A control board of 120 x 80 mm has to stand upright on top of a beam inside a laboratory robot. The beam offers two M4 threads 90 mm apart, 19 mm in front of its rear face. The board's back must stand 12 mm in front of that face, its long side along the beam and its middle 72 mm above it. It is held at four M3 points on a 110 x 70 mm pattern, and its solder side needs at least 5 mm of air. Cables are plugged in by hand from the front, and the beam shakes as arms start and stop. Nothing may stick out behind the beam. 300 a year.

One bent sheet does the job: a foot on the beam and a wall behind the board. It is 1.5 mm 5052 aluminium, laser cut and folded, 128 mm long and 120 mm high, with a foot 21 mm deep.

Four 4.2 mm holes in the wall take press-in standoffs 8 mm long. They leave 6.5 mm between wall and board, more than the 5 mm asked for. The wall stands 4 mm inside the beam's rear face, so nothing sticks out.

The foot points forward, under the board. Its two M4 screws are therefore tightened before the board goes on. The board's lower edge is 32 mm above the beam, which leaves room for the screw heads and for leads.

The model, in OpenSCAD:

```openscad
// Main carrier. x runs along the beam, with the board's middle at x = 415. The beam's top is z = 90 and its rear face y = 34; the front is toward -y.

$fn = 96;
eps = 0.01;

function pair(half, middle = 0) = [middle - half, middle + half];
function row(count, pitch, middle = 0) = [for (k = [0 : count - 1]) middle + (k - (count - 1) / 2) * pitch];
function arc(centre, r, start, end, steps = 24) =
    [for (k = [0 : steps]) let (a = start + (end - start) * k / steps) centre + r * [cos(a), sin(a)]];

STEEL = 1.5;
Y_BEAM = [667, 30, 180];
BOARD_X = row(3, 170, 415);  // this carrier's board stands at the middle one of the three x values
BOARD_Z = 162;
CARRIER_TOP = 210;
CARRIER_FRONT = 9;
CARRIER_LENGTH = 128;
CARRIER_HOLE = 4.5;
BOARD_HOLE = 4.2;

y = Y_BEAM[1];
z = Y_BEAM[2] / 2;

// Sheet with a square bend of inner radius STEEL, drawn in y and z.
module section() {
    bend = [y - 2 * STEEL, z + 2 * STEEL];
    polygon(concat(
        [[CARRIER_FRONT, z]],
        arc(bend, 2 * STEEL, -90, 0),
        [[y, CARRIER_TOP], [y - STEEL, CARRIER_TOP]],
        arc(bend, STEEL, 0, -90),
        [[CARRIER_FRONT, z + STEEL]]
    ));
}

difference() {
    translate([BOARD_X[1] - CARRIER_LENGTH / 2, 0, 0])
        rotate([90, 0, 90])
            linear_extrude(CARRIER_LENGTH)
                section();

    // Clearance holes for the carrier's screws
    for (x = pair(45, BOARD_X[1]))
        translate([x, 15, z - eps])
            cylinder(d = CARRIER_HOLE, h = STEEL + 2 * eps);

    // Holes for the board's screws
    for (x = pair(55, BOARD_X[1]), h = pair(35, BOARD_Z))
        translate([x, y + eps, h])
            rotate([90, 0, 0])
                cylinder(d = BOARD_HOLE, h = STEEL + 2 * eps);
}
```
